- Guides one carbon brush of a DC motor and brings it its current.
- Datum: distances from the motor's axis, outward.
- Brush: 6 x 12 x 22, long side along the motor. It runs on a commutator of radius 32.5. Its end plate, 7.5 x 13.5 x 0.6 with corners rounded by 1, must rest at 65, and comes out from outside.
- Cap: thread M16 x 1, to be engaged for 5 mm or more below 73. An 18 mm O-ring seals round the part's outer end, at 73.
- An insulating sleeve is moulded round the part from 48 outward, 23.6 across at its thinnest. It must not slide off.
- Ring lug for M3, at 41.5, on the side toward the motor's front; two of a motor's four guides take a second lug on top. The screws enter the part by 3.4 mm under one lug and 3.6 mm under two.
- Current 4.5 A, 20.5 A for 5 s. About 120 °C.
- 24,000 a year.

Brass conducts, lets carbon slide and cuts freely, so the guide is turned from bar and its slot is broached. The slot is 6.1 x 12.1 mm, which leaves the carbon 0.1 mm of play.

The inner end lies at 34.5, 2 mm off the commutator, to support the carbon close to its contact. A 22 mm collar runs up to 48; there the body steps to 20 mm, and the moulded sleeve bears on the step. The step stops it inward only: on a smooth body it could slip off outward, or turn as the cap is tightened. So two flats, 1 mm deep, are milled across the body from 52 to 60, and the moulding fills them. Their outer ends, 11.7 mm² together, keep the sleeve on: a push of 100 N presses there with 8.5 MPa. The flats themselves keep it from turning, and leave 5.95 mm of brass beside the slot.

At 65 the bore opens to 16.3 mm. This leaves a floor for the end plate, which overlaps the slot by 0.7 mm a side, and a 2 mm relief for the thread. From 67 to 73 it is threaded M16 x 1. The outside tapers to 18 mm at the top, so the live metal ends inside the O-ring.

A flat on the collar, 10.5 mm from the guide's centre, seats the lug over more than 4 mm of M3 thread. The hole opens into the slot after 4.45 mm, and a screw that went deeper would jam the carbon; the longest reach, 3.6 mm, ends 0.85 mm short of it.

The model, in CadQuery:

```python
"""Brush guide; two flats hold the sleeve that is moulded round it."""

import cadquery as cq

LEAD_IN = 0.5
SLEEVE_FROM = 48
GUIDE_D, GUIDE_COLLAR_D, GUIDE_FILLET, GUIDE_FLAT = 20, 22, 0.4, 10.5
GUIDE_FROM, GUIDE_SCREW, GUIDE_FLOOR, GUIDE_TO = 34.5, 41.5, 65, 73
GUIDE_TOP_D, GUIDE_CONE = 18, 3  # the live brass ends inside the cap's O-ring
GRIP_FROM, GRIP_TO, GRIP_DEPTH = 52, 60, 1  # the moulded sleeve fills these flats, and can't slip off or turn
CAP_THREAD = 16
THREAD_RELIEF = 2
GUIDE_RELIEF_D = 16.3
BRUSH = (6, 12, 22)
BRUSH_PLAY = 0.1
ABOVE = (True, True, False)

thread, relief = CAP_THREAD / 2, GUIDE_RELIEF_D / 2
guide = (
    cq.Workplane("XZ")
    .moveTo(0, GUIDE_FROM)
    .lineTo(GUIDE_COLLAR_D / 2 - LEAD_IN, GUIDE_FROM)
    .lineTo(GUIDE_COLLAR_D / 2, GUIDE_FROM + LEAD_IN)
    .lineTo(GUIDE_COLLAR_D / 2, SLEEVE_FROM)
    .lineTo(GUIDE_D / 2 + GUIDE_FILLET, SLEEVE_FROM)
    .tangentArcPoint((GUIDE_D / 2, SLEEVE_FROM + GUIDE_FILLET), relative=False)
    .lineTo(GUIDE_D / 2, GUIDE_TO - GUIDE_CONE)
    .lineTo(GUIDE_TOP_D / 2, GUIDE_TO)
    .lineTo(thread, GUIDE_TO)
    .lineTo(thread, GUIDE_FLOOR + THREAD_RELIEF)
    .lineTo(relief, GUIDE_FLOOR + THREAD_RELIEF)
    .lineTo(relief, GUIDE_FLOOR)
    .lineTo(0, GUIDE_FLOOR)
    .close()
    .revolve(360, (0, 0, 0), (0, 1, 0))
)

brush = cq.Workplane("XY").box(BRUSH[0] + BRUSH_PLAY, BRUSH[1] + BRUSH_PLAY, GUIDE_TO, centered=ABOVE)
grips = (
    cq.Workplane("XY", origin=(0, 0, GRIP_FROM))
    .pushPoints([(-GUIDE_D / 2, 0), (GUIDE_D / 2, 0)])
    .box(2 * GRIP_DEPTH, GUIDE_D, GRIP_TO - GRIP_FROM, centered=ABOVE)
)
guide = guide.cut(brush).cut(grips)

LUG_SEAT = cq.Workplane("XZ", origin=(0, -GUIDE_FLAT, GUIDE_SCREW))
guide = guide.cut(LUG_SEAT.rect(GUIDE_COLLAR_D, GUIDE_COLLAR_D).extrude(3))
guide = guide.cut(LUG_SEAT.circle(1.5).extrude(-GUIDE_FLAT))  # M3

result = guide
```
